- On a pallet truck, the rising fork heel passes a fixed cover. A curved sheet on the heel keeps the gap small. This part shuts the gap's open end on each side against fingers.
- Datum: truck's centre line x = 0, heel's front face y = 0, floor z = 0, forks lowered.
- The curved sheet ends at x 380. It runs from y −33, z 831 through y −58, z 796 and y −73, z 756 to y −76, z 712.
- The fixed cover ends at x 377. Seen from the heel, its edge sweeps from y −33, z 838 to y −80, z 718.
- Above lies an 8 mm plate, underside z 822, that reaches from y −8 to y −81 here.
- A screwed side sheet has a flange at y −8 to −11. Its side stands at x 392 to 395, slants inward from y −66, and from y −85 runs on at x 381 to 384.
- It carries no load but a knock. Yearly need: 600.

A flat plate is enough, because the gap's end lies in one plane. I cut it by laser from 3 mm mild steel and weld its top edge, 58 mm long, under the heel's plate. The weld lies on the outer face and stops 8 mm short of the rear edge, as the side sheet's slant passes only 0.7 mm from that edge.

It stands at x 381 to 384. That leaves 1 mm to the curved sheet and 4 mm to the fixed cover, too little for a fingertip. The rear edge runs straight down at y −78, outside the curve, and the plate is 110 mm deep, to z 712. So with the forks fully up it still ends only about 2 mm from the cover's edge.

Toward the heel it starts at y −20, 9 mm clear of the side sheet's flange. From there the edge slopes back to leave a 20 mm wide foot, which still overlaps the curved sheet's end all the way down. The free corners have 3 mm radii.

The part in build123d (millimetres):

```python
"""Apron cheek. Hangs under the heel's plate, and shuts the gap at the curved sheet's end.

y is the brief's; z = 0 is the plate's underside (the brief's z 822), and x = 0 the cheek's middle (x 382.5).
"""

from math import radians, sin, tan
from build123d import *

PLATE = 8
HEEL_DEPTH = 81
HEEL_APRON_T = 3
SKIRT_T = 3


def outline(*corners):
    """A face through corners (u, v), or (u, v, radius) where they are rounded."""
    if sum(a[0] * b[1] - a[1] * b[0] for a, b in zip(corners, corners[1:] + corners[:1])) < 0:
        corners = corners[::-1]
    points, ends, arcs = [Vector(c[:2]) for c in corners], [], []
    for before, p, after, corner in zip(points[-1:] + points, points, points[1:] + points[:1], corners):
        a, b, radius = (before - p).normalized(), (after - p).normalized(), sum(corner[2:])
        half = radians(a.get_angle(b)) / 2
        ends.append((p + a * radius / tan(half), p + b * radius / tan(half)))
        if radius:
            arcs.append(Edge.make_three_point_arc(ends[-1][0], p + (a + b).normalized() * (radius / sin(half) - radius), ends[-1][1]))
    lines = [Edge.make_line(a[1], b[0]) for a, b in zip(ends, ends[1:] + ends[:1])]
    return Face(Wire.combine(lines + arcs)[0])


with BuildPart() as part:
    with BuildSketch(Plane.YZ):
        add(outline((-PLATE - SKIRT_T - 9, 0), (3 - HEEL_DEPTH, 0), (3 - HEEL_DEPTH, -110, 3), (-58, -110, 3), (-PLATE - SKIRT_T - 9, -10, 3)))
    extrude(amount=HEEL_APRON_T / 2, both=True)

result = part.part
```
